- Insulates the two 120 V terminals on the back of a porcelain lampholder from the metal bracket above it. It is clamped between the two.
- Datum: the holder's axis. The holder's back is flat and 42 mm across.
- Two M3 screws pass through at 17.5 mm either side of the axis.
- The terminals lie in 9 mm wells, 14 mm either side of the axis, on a line square to the screws. One insulated core, 1.6 mm thick, enters each.
- The switch's 4 mm spindle turns on the axis. Its 7 mm knob is already on it, and must pass through the cover when the holder is put in place.
- It gets warm: the lamp takes a 60 W bulb.
- Inside a neck 91.6 mm wide, out of sight.
- 2,000 a year.

It must insulate, stand the lamp's heat and bear being clamped. Phenolic laminate does all three, and 1 mm sheet is enough for a flat piece held on both faces. Outline and holes are milled from the sheet, with no tool to pay for. A laser would char the edges, and char conducts.

A round disc like the holder would leave only 3.5 mm from screw centre to edge, and laminate can crack there. The outline is therefore an oval, 50 mm along the line of the screws and 42 mm across. Each screw's centre is then 7.5 mm from the edge, 2.5 times its diameter.

Each well is shut except for a 2.4 mm hole, which passes the 1.6 mm core and no finger. The screws have 3.4 mm holes, and the 7 mm knob passes through one of 7.5 mm, in which the spindle then turns freely.

The part in OpenSCAD (millimetres):

```openscad
// Terminal cover. Clamped between bracket and lampholder, it shuts the terminals' wells; only the insulated cores pass.

$fn = 96;

SCREW_D = 3;
FIXING_CLEAR = 3.4;
FIXING_AT = 17.5;
HOLDER_D = 42;
TERMINAL_AT = 14;
// the terminal cover; its edge lies so far past the screws
SHIELD_T = 1;
SHIELD_EDGE = 2.5 * SCREW_D;
KNOB_CLEAR = 7.5;
CORE_HOLE = 2.4;
SHIELD_L = 2 * (FIXING_AT + SHIELD_EDGE);

module slot(length, d) {
    hull()
        for (side = [-1, 1])
            translate([side * (length - d) / 2, 0])
                circle(d = d);
}

module cover() {
    linear_extrude(SHIELD_T)
        difference() {
            slot(SHIELD_L, HOLDER_D);
            circle(d = KNOB_CLEAR);
            for (x = [-FIXING_AT, FIXING_AT])
                translate([x, 0])
                    circle(d = FIXING_CLEAR);
            for (y = [-TERMINAL_AT, TERMINAL_AT])
                translate([0, y])
                    circle(d = CORE_HOLE);
        }
}

cover();
```
